Spilt liquid can leak through the cable passages above our power supply and mains inlet. We want a small roof over both, inside the housing, 100 a year.

Datum: x from the machine's middle, seen from the front; y forward from the rear panel's inner face; z from the bench. The passages are 14 mm holes at x = 108 and 324, y = 20 and 42, far above. The supply fills x = 30 to 190, up to z = 254 and y = 30. The inlet fills x = 306 to 334, up to z = 229 and y = 22.

The rear panel has 3.4 mm holes at x = 100 and 290, z = 276. Over them, the air union's nut comes down to z = 294 at x = 60. A mullion stands at y = 54 as far as x = 30, and the front panel at y = 64. The supply's warm air must still get up past the roof. It carries only drips, of water or 70% ethanol.

Drips have to be caught and then dropped clear of both units. The roof therefore slopes forward at 8° and ends 52 mm from the rear panel. That is past the outer edge of the front passages, at 49 mm, and 22 mm ahead of the supply. It stops 1.6 mm short of the mullion, and leaves 12 mm to the front panel for warm air.

Along the machine it runs from x = 20 to 350, 10 mm beyond the supply and 16 mm beyond the inlet.

It is 1.5 mm 5052-H32 sheet, laser-cut and bent once, with an inside radius of one thickness. It bears no load and aluminium stands water and ethanol, so it stays bare.

The fixing flange turns down, which puts its two screw holes under the roof, out of the wet. The top lies at z = 290.4, 3.6 mm below the air union's nut.

The part in OpenSCAD (millimetres):

```openscad
// Drip roof. x and z are the brief's; y = 0 is the rear panel's outer face,
// PANEL_T behind the brief's datum, and forward is -y.

$fn = 96;

CLEAR_3 = 3.4;  // clearance hole
PANEL_T = 2;
TRAY_T = 1.5;
ROOF_X = [20, 350];
ROOF_Z = 290;
ROOF_SCREWS = [[100, 276], [290, 276]];
ROOF_DEPTH = 52;  // along the slope
ROOF_SLOPE = 8;

// Cylinders along -y at [x, z] points, between two distances from the XZ plane.
module holes(d, start, end, at = [[0, 0]]) {
    rotate([90, 0, 0])
        for (p = at)
            translate([p[0], p[1], start])
                cylinder(d = d, h = end - start);
}

function arc(c, r, a0, a1, n = 32) =
    [for (i = [0 : n]) let (a = a0 + (a1 - a0) * i / n) c + r * [cos(a), sin(a)]];

// The section of bent sheet about its middle line: up from start to the
// corner, then out along a slope that falls away; radius is inside the bend.
module strip(thickness, radius, start, corner, length, slope) {
    turn = 90 + slope;
    mid_r = radius + thickness / 2;
    centre = corner - mid_r * [1, tan(turn / 2)];
    tip = corner - length * [cos(slope), sin(slope)];
    across = thickness / 2 * [cos(turn), sin(turn)];

    polygon(concat(
        [start + [thickness / 2, 0]],
        arc(centre, radius + thickness, 0, turn),
        [tip + across, tip - across],
        arc(centre, radius, turn, 0),
        [start - [thickness / 2, 0]]
    ));
}

y = -PANEL_T - TRAY_T / 2;

module roof() {
    difference() {
        translate([ROOF_X[0], 0, 0])
            rotate([90, 0, 90])
                linear_extrude(ROOF_X[1] - ROOF_X[0])
                    strip(TRAY_T, TRAY_T, [y, ROOF_Z - 20], [y, ROOF_Z], ROOF_DEPTH, ROOF_SLOPE);
        holes(CLEAR_3, 0, 5, ROOF_SCREWS);
    }
}

roof();
```
